- Second link beside the main arm that swings a toy car's door out; it keeps the door parallel to the car.
- Datum: the root pivot, door folded; x points outward, y to the rear.
- Both pivots are upright 2 mm steel pins. The outer one is at x 7, y 45.
- Height free at the root 8.25, at the outer end 8.5; both share one mid-height.
- Main arm, folded: its near edge runs at x 2.55 to 2.8 up to y 24, then steps out to x 6.7 at y 28 and x 9.7 at y 40.
- Motion: 68° outward. The left door moves as a mirror image.
- Load: half of 5 N pressed down on the open door, 55 from the root pin.
- The door should droop as little as possible.
- 200,000 a year, one per side.

Droop comes from play in the pivots, so the hubs use nearly all the height: 8 mm long, with 2.07 mm bores. Play of 0.07 mm over 8 mm lets the link tilt 0.5°.

Between the hubs the link is 4 mm high and about 5 mm wide, but only 3.4 mm where it steps outward. Near the root, 2.5 N at about 52 mm gives 130 N mm, or some 10 MPa. At the step, 2.5 N at about 29 mm gives 73 N mm, or some 8 MPa. Glass-filled nylon takes that with little flex.

Folded, the main arm leaves no room for a straight bar between the pins. The link therefore runs straight back close beside the arm, and steps outward only where the arm does.

It is symmetrical about its mid-height, with the mould parted there. Turned over, the right link is the left one, so a single cavity shape serves both doors.

The model, in FreeCAD:

```python
"""Follower link. Flat, so the left one is the right one turned over."""

import FreeCAD as App
import Part
from FreeCAD import Vector
from math import acos, copysign, radians, sin, tan

DRAFT = 0.8
CLOSE = 2.07
LEAD_IN = 0.3
ARM_REACH = (7, 45)
ARM_Z = (23.2, 27.2)
EYE_D = 4.4
EYE_Z = (21.2, 29.2)


def sketch(points, z, inset=0):
    """A wire at height z through corners (x, y) or (x, y, radius), counterclockwise, drawn in by the inset."""
    corners = []
    for a, p, b in zip(points[-1:] + points, points, points[1:] + points[:1]):
        at = Vector(p[0], p[1], z)
        u = (Vector(a[0], a[1], z) - at).normalize()
        v = (Vector(b[0], b[1], z) - at).normalize()
        # inward normals of the sides before and after the corner
        m, n = Vector(u.y, -u.x, 0), Vector(-v.y, v.x, 0)
        at = at + (m + n) * (inset / (1 + m.dot(n)))
        if len(p) > 2:
            radius = p[2] - inset
            half = acos(u.dot(v)) / 2
            reach = radius / tan(half)
            middle = at + (u + v).normalize() * (radius / sin(half) - radius)
            corners.append([at + u * reach, middle, at + v * reach])
        else:
            corners.append([at])
    edges = []
    for corner, following in zip(corners, corners[1:] + corners[:1]):
        if len(corner) > 1:
            edges.append(Part.Arc(*corner).toShape())
        edges.append(Part.LineSegment(corner[-1], following[0]).toShape())
    return Part.Wire(edges)


def prism(points, z0, z1, taper=DRAFT):
    """The sketch drawn from height z0 to z1, narrowing by the taper."""
    inset = abs(z1 - z0) * tan(radians(taper))
    return Part.makeLoft([sketch(points, z0), sketch(points, z1, inset)], True, True)


def post(at, d, z0, z1, taper=DRAFT):
    """A round of diameter d at height z0, narrowing by the taper toward z1."""
    base, way, h = Vector(at[0], at[1], z0), Vector(0, 0, z1 - z0), abs(z1 - z0)
    if taper:
        return Part.makeCone(d / 2, d / 2 - h * tan(radians(taper)), h, base, way)
    return Part.makeCylinder(d / 2, h, base, way)


LINK_PLAN = [(-2.5, -2.6, 2.3), (2.5, -2.6, 2.3), (2.5, 25.5), (5.5, 30), (6, 34.5), (9.4, 42.5), (9.4, 47.4, 2.2), (4.7, 47.4, 2.2), (1.4, 32), (-2.5, 22)]


def eyes(link, faces, ends):
    """The long hubs at both ends of an arm or link."""
    hubs, holes = [], []
    for at in [(0, 0), ARM_REACH]:
        for face, end in zip(faces, ends):
            way = copysign(1, face - end)
            # thicker by the draft at the root
            hubs.append(post(at, EYE_D, end, face + 0.2 * way, -DRAFT))
            # lead-in at the mouth
            holes.append(post(at, CLOSE + 2 * LEAD_IN, end, end + 1.2 * way * LEAD_IN, 45))
        holes.append(post(at, CLOSE, ends[0], ends[1], 0))
    link = link.multiFuse(hubs)
    for hole in holes:
        link = link.cut(hole)
    return link


half, eye = (ARM_Z[1] - ARM_Z[0]) / 2, (EYE_Z[1] - EYE_Z[0]) / 2
link = prism(LINK_PLAN, 0, half).fuse(prism(LINK_PLAN, 0, -half))
link = eyes(link, (-half, half), (-eye, eye))

result = link.removeSplitter()
Part.show(result)
```
